Seal the joint between a motor housing and its cover on a robot that works 5 m under water.
- The housing's wall is 4 mm thick and ends in a flat face. Its outside is a cross: a spine 80 mm wide from y -164 to 130, and wings 74 mm wide out to x ±122. Outer corners have radii of 9 mm on the spine and 7 mm on the wings, inner corners 12 mm.
- The cover has a groove under the middle of that wall, 5 mm wide at the mouth, 4.8 mm at the floor and 2.3 mm deep. The faces outside it close fully.
- Pressure 0.05 MPa from outside; chlorinated water up to 35 °C.
- The joint is opened now and then for repair, and the seal must come out clean.
- 3,000 a year.

Since the faces close fully, the groove's depth sets the squeeze and I only choose the section. Sheet 3 mm thick in a 2.3 mm groove is squeezed by 23%, enough to take up some warp of two moulded parts.

Rubber doesn't shrink in volume, so it needs room sideways. At 3.2 mm wide its section is 9.6 mm², against about 11.2 mm² in the groove. It can spread to some 4.2 mm without jamming the joint open, and it then fills the width of the wall above.

EPDM stands chlorinated water well. A flat ring of constant thickness can be cut from sheet in one stroke of a steel-rule die, which costs far less than a moulded ring of that size. It follows the middle of the wall round all twelve corners in one piece, so there is no glued joint to leak, and it lifts out dry.

CAD program (CadQuery, mm):

```python
"""Box gasket."""

import cadquery as cq

BOX_WALL = 4
SPINE, SPINE_REAR, SPINE_FRONT, WING, WING_END = 40, -164, 130, 37, 122
GASKET = 3
GASKET_WIDE = 3.2


def box_plan(height, inset):
    """The outside of the box's wall at its flange, moved inward by inset: a spine for the pumps and two wings for the gearmotors."""
    spine = (
        cq.Workplane("XY")
        .center(0, (SPINE_REAR + SPINE_FRONT) / 2)
        .rect(2 * (SPINE - inset), SPINE_FRONT - SPINE_REAR - 2 * inset)
        .extrude(height)
        .edges("|Z")
        .fillet(9 - inset)
    )
    wings = (
        cq.Workplane("XY")
        .rect(2 * (WING_END - inset), 2 * (WING - inset))
        .extrude(height)
        .edges("|Z")
        .fillet(7 - inset)
    )
    return (
        spine.union(wings)
        .edges("|Z")
        .filter(
            lambda e: abs(abs(e.Center().x) - (SPINE - inset)) < 0.01
            and abs(abs(e.Center().y) - (WING - inset)) < 0.01
        )
        .fillet(12 + inset)
    )


def gasket_band(width, height):
    """A band that runs under the middle of the box's wall."""
    return box_plan(height, (BOX_WALL - width) / 2).cut(box_plan(height, (BOX_WALL + width) / 2))


result = gasket_band(GASKET_WIDE, GASKET)
```
